A suction pipe passes through the floor of an electrical cabinet, and the cabinet must stay protected against dust and splashing water to IP54. The pipe is a 76 mm steel elbow: upright through the floor, then turned forward underneath. It is lowered from above with its hose already clamped on, so the floor has a slot much longer than the pipe. Design the closure that carries the elbow.

Take the upright pipe's centre as datum. The slot runs from 125 mm forward to 50 mm aft and 50 mm to each side, with corners of radius 20. The floor is 20 mm steel and can be tapped. Above it, other equipment leaves free 160 mm forward, 200 mm aft and 105 mm to each side.

At full vacuum, 35 kPa, the hose pulls on the elbow with about 160 N. One per machine, 60 a year.

The closure has to seal a flat floor and hold a welded pipe, and a flat plate does both. It is laser-cut from 4 mm S235, which welds to the steel elbow, and is powder-coated afterwards.

It overlaps the slot by 18 mm all round, for a bed of sealant and a row of screws. That makes it 211 × 136 mm, inside the free space on every side. The corners are rounded to 8 mm.

The hole for the pipe is 76.4 mm: 0.2 mm a side lets the elbow slip in and keeps the weld gap small. It sits off the plate's middle, because the slot reaches further forward for the elbow's lower leg.

Four 6.6 mm holes take M6 screws into the floor. They lie in the middle of the side laps, 59 mm from the centreline and near the ends. The pull of 160 N is slight for M6 screws, so they are there chiefly to press the sealant.

The model, in CadQuery:

```python
"""Duct plate."""

import cadquery as cq

DUCT_X = 880
DUCT_WAY, DUCT_PLATE_T, DUCT_PLATE_LAP = (DUCT_X - 125, DUCT_X + 50, 50), 4, 18
SIDES = (-1, 1)

CLEAR = {3: 3.4, 4: 4.5, 5: 5.5, 6: 6.6, 8: 9, 10: 11, 12: 13.5, 16: 17.5}
DUCT_PLATE_BOLTS = [(x, s * (DUCT_WAY[2] + DUCT_PLATE_LAP / 2)) for x in (DUCT_WAY[0] + 5, DUCT_WAY[1] + 5) for s in SIDES]


def make_duct_plate():
    """Shuts the floor's slot, on sealant. The hose is clamped on its elbow before it is let down.

    x runs aft, and the upright pipe's centre lies at x = DUCT_X, y = 0; the plate's underside is z = 0.
    """
    return (
        cq.Workplane("XY")
        .moveTo((DUCT_WAY[0] + DUCT_WAY[1]) / 2, 0)
        .rect(DUCT_WAY[1] - DUCT_WAY[0] + 2 * DUCT_PLATE_LAP, 2 * (DUCT_WAY[2] + DUCT_PLATE_LAP))
        .extrude(DUCT_PLATE_T)
        .edges("|Z")
        .fillet(8)
        .faces(">Z")
        .workplane(origin=(0, 0, 0))
        .pushPoints([(DUCT_X, 0)])
        .hole(76.4)
        .faces(">Z")
        .workplane(origin=(0, 0, 0))
        .pushPoints(DUCT_PLATE_BOLTS)
        .hole(CLEAR[6])
    )


result = make_duct_plate()
```
